- Closes the slot between a fixed sheet hood, which covers a clamp's toggle, and the sliding guard door beside it. One on each side of the machine.
- Stands across the machine, upright. Datum: the hood's side face, and the height of the clamp's axis there.
- Hood section in this plane: side face from 319 below to 225 above the axis. From there the roof slopes inward and reaches 317 above at 80 inside the side face.
- A sheet on the door ends 46 outside the hood's side. It slides past this part whenever the door opens.
- Largest gap to it: 6.
- Lower down, up to 166 below the axis, the fixed frame of the door's rails stands 42 outside the hood's side.
- The hood is 2 mm steel sheet, painted.
- No load but a hand leaning on it.
- 240 a year.

The door's sheet passes at 46, and 6 may stay open, so the wing reaches out 40. Any wider and it would eat into the clearance that the moving door needs, and into the 2 that are left to the frame of the door's rails.

Its inner edge follows the hood: straight up the side, then in along the sloping roof to 80 inside. The top edge runs level from there to the outer edge. Without that upper corner, a triangular way in would stay open beside the roof.

It is a flat piece of 2 mm DC01, like the hood, so it welds on without burning through either sheet and is coated together with it. Being flat, it needs only laser cutting. The two outer corners are rounded by 4 mm for the hands of whoever cleans there. The same blank, turned round, serves the other side.

The model, in OpenSCAD:

```openscad
// Hood wing.

$fn = 96;

GUARD_T = 2;
BASE_Y = 362;
TILT = 5;
HOOD_Y = 320;
HOOD_LOW = -318;
HOOD_CREASE = 224;
HOOD_TOP = 316;
HOOD_ROOF = 240;
GUARD_GAP = 6;
CLOSING_GAP = 4;
CORNER_R = 4;

out = HOOD_Y + GUARD_GAP - CLOSING_GAP - BASE_Y;
low = HOOD_LOW / cos(TILT);
crease = HOOD_CREASE / cos(TILT);
top = HOOD_TOP / cos(TILT);

// Points of a quarter circle, counterclockwise from the angle start.
function quarter(centre, r, start) =
    [for (i = [0 : $fn / 4]) centre + r * [cos(start + i * 360 / $fn), sin(start + i * 360 / $fn)]];

// The outline's corners are (y, z).
module wing() {
    rotate([90, 0, 90])
        linear_extrude(GUARD_T, center = true)
            polygon(concat(
                quarter([out + CORNER_R, low + CORNER_R], CORNER_R, 180),
                [[0, low], [0, crease], [HOOD_Y - HOOD_ROOF, top]],
                quarter([out + CORNER_R, top - CORNER_R], CORNER_R, 90)
            ));
}

wing();
```
